On a lathe loader's gripper, this finger presses from above on a 28 mm steel bar that lies across the gripper, and an opposite finger presses from below. With the bar's centre in the jaw's middle plane as datum, the jaw is 12 mm wide, ends 38.5 mm behind, and offers a seat 24.5 mm up with M5 threads 50 and 60.5 mm behind and 7 mm centring sleeves 3 mm long; a cover stands 71.5 mm behind and reaches 42.5 mm up, and the finger swings open by 15.3° about a pivot 109.5 mm behind and 21.5 mm up. The grip must reach at least 45 mm to one side, toward the chuck, and takes 73 N about 30 mm out. It works in coolant and chips, wears, and is needed 300 times a year.

A slim shank with a hollow nose to one side would waste most of a solid block, so the finger is investment cast in 42CrMo4. Only the seat, the step and the grip's vee carry stock for machining.

The nose reaches 48 mm and tapers toward the chuck. Its seat is a 120° vee, 36 mm long, which touches the bar along two lines and keeps it from drooping. A 6 mm radius at the vee's root stays clear of the bar.

The shank is as wide as the jaw. Two seats of 7 mm, each 1.6 mm deep, take the sleeves, and a 0.3 mm gap at the step lets the finger rest on its seat alone. The screw heads sit 7 mm above the seat. At the front screw, 73 × 50 = 3.7 N m bends it with less than 90 MPa, even if only those 7 mm of height and 5 mm of width count. The rear end stops 66.5 mm behind the bar, which clears the cover by 0.8 mm when open.

The model, in CadQuery:

```python
"""Upper finger."""

import math
import cadquery as cq

DRILL_POINT = 140
M5_CLEAR = 5.5
M5_CBORE = 9
PIVOT_Z = 21.5
JAW_W = 12
JAW_L = 71
JAW_SEAT = 3
FINGER_SCREWS_Y = (49, 59.5)
SLEEVE_D, SLEEVE_DRILL, SLEEVE_LENGTH, SLEEVE_DEEP, SLEEVE_MOUTH = 7, 6.8, 1.6, 3.4, 7.6    # 7 H7, for a centring sleeve ZBH-7
REACH = 109.5                               # pivot to the centre of the grip
SHANK_REAR, SHANK_BACK_REAR = -66.5, 38.5
SHANK_KNEE, SHANK_BACK_KNEE = -3.5, 36
SHANK_END, SHANK_BACK_END = 10, 26.5
SHANK_SEAT = PIVOT_Z + JAW_SEAT
STEP_GAP = 0.3                              # between the jaw's end and the finger's step
SHANK_STEP = JAW_L + STEP_GAP - REACH
HEEL_Z, LUG_Y, LIP_Z = 20, -20.5, 11.5
GRIP_D, GRIP_W, CONE_X = 60, 36, 20
NOSE_D, NOSE_W, NOSE_X, TAPER_X = 39, 20, 48, 28
HOLLOW_D, HOLLOW_X = 37, 6
SEAT_D, SEAT_X = 28, 12                     # the bar that parallel jaws grip, and where the seat begins
VEE_ANGLE, VEE_R = 120, 6                   # the seat touches every bar along two lines
VEE_APEX = SEAT_D / 2 / math.sin(math.radians(VEE_ANGLE / 2))
CAST_R, BLEND_R, CORNER_R = 0.8, 1.5, 2
FINGER_CLAMP = 7                            # under the screw heads


def point_length(d):
    return d / 2 / math.tan(math.radians(DRILL_POINT / 2))


def sleeve_hole():
    """A countersunk, drilled and reamed hole, up Z."""
    return (
        cq.Workplane("XZ")
        .polyline([
            (0, 0),
            (SLEEVE_MOUTH / 2, 0),
            (SLEEVE_D / 2, (SLEEVE_MOUTH - SLEEVE_D) / 2),
            (SLEEVE_D / 2, SLEEVE_LENGTH),
            (SLEEVE_DRILL / 2, SLEEVE_LENGTH),
            (SLEEVE_DRILL / 2, SLEEVE_DEEP - point_length(SLEEVE_DRILL)),
            (0, SLEEVE_DEEP),
        ])
        .close()
        .revolve(360, (0, 0), (0, 1))
    )


def finger_hollow():
    """The hollow of the grip: round relief, cone, and the vee of the gripping seat."""
    taper = (HOLLOW_D - SEAT_D) / 2 / (SEAT_X - HOLLOW_X)
    end = LIP_Z - 1
    half = (VEE_APEX - end) * math.tan(math.radians(VEE_ANGLE / 2))
    vee = (
        cq.Workplane("YZ")
        .polyline([(-half, end), (half, end), (0, VEE_APEX)])
        .close()
        .extrude(NOSE_X + JAW_W)
        .edges("|X and >Z")
        .fillet(VEE_R)
    )
    return (
        cq.Workplane("XY")
        .polyline([
            (-JAW_W, 0),
            (-JAW_W, HOLLOW_D / 2),
            (HOLLOW_X, HOLLOW_D / 2),
            (HOLLOW_X + (HOLLOW_D / 2 - end) / taper, end),
            (NOSE_X, 0),
        ])
        .close()
        .revolve(360, (0, 0), (1, 0))
        .union(vee)
    )


def finger_casting():
    """The upper finger as cast."""
    side, rim = JAW_W / 2, GRIP_D / 2

    # grip
    plan = [(-side, GRIP_W / 2), (TAPER_X, GRIP_W / 2), (NOSE_X, NOSE_W / 2)]
    sides = (
        cq.Workplane("XY", origin=(0, 0, LIP_Z))
        .polyline(plan + [(x, -y) for x, y in plan[::-1]])
        .close()
        .extrude(rim)
    )
    grip = (
        cq.Workplane("XY")
        .polyline([(-side, 0), (-side, rim), (CONE_X, rim), (NOSE_X, NOSE_D / 2), (NOSE_X, 0)])
        .close()
        .revolve(360, (0, 0), (1, 0))
        .intersect(sides)
    )
    # the long edges of the flanks, and the edges round the nose
    grip = (
        grip.edges()
        .filter(lambda e: e.Center().z > LIP_Z + 1)
        .filter(lambda e: e.Center().x > NOSE_X - 0.01
                or (abs(e.Center().y) > NOSE_W / 2 and e.BoundingBox().xlen > 1))
        .fillet(CAST_R)
    )

    # shank
    shank = (
        cq.Workplane("YZ")
        .polyline([
            (SHANK_REAR, SHANK_SEAT),
            (SHANK_STEP, SHANK_SEAT),
            (SHANK_STEP, HEEL_Z),
            (LUG_Y, HEEL_Z),
            (LUG_Y, LIP_Z),
            (SHANK_END, LIP_Z),
            (SHANK_END, SHANK_BACK_END),
            (SHANK_KNEE, SHANK_BACK_KNEE),
            (SHANK_REAR, SHANK_BACK_REAR),
        ])
        .close()
        .extrude(side, both=True)
    )
    shank = (
        shank.edges("|X")
        .filter(lambda e: e.Center().z > rim
                or (abs(e.Center().y - LUG_Y) < 0.01 and e.Center().z > LIP_Z + 1))
        .fillet(CORNER_R)
    )
    shank = (
        shank.edges("<X or >X")
        .filter(lambda e: e.Center().z > rim)
        .fillet(CAST_R)
    )

    # blend where the shank runs into the grip
    joint = cq.selectors.BoxSelector(
        (0.01 - side, -GRIP_W / 2 - 0.01, LIP_Z + 1),
        (side + 0.01, SHANK_END, rim),
    )
    return shank.union(grip).edges(joint).fillet(BLEND_R).cut(finger_hollow())


finger = (
    finger_casting()
    .copyWorkplane(cq.Workplane("XY", origin=(0, -REACH, SHANK_SEAT + FINGER_CLAMP + JAW_W)))
    .pushPoints([(0, y) for y in FINGER_SCREWS_Y])
    .cboreHole(M5_CLEAR, M5_CBORE, JAW_W)
)
for y in FINGER_SCREWS_Y:
    finger = finger.cut(sleeve_hole().translate((0, y - REACH, SHANK_SEAT)))

result = finger
```
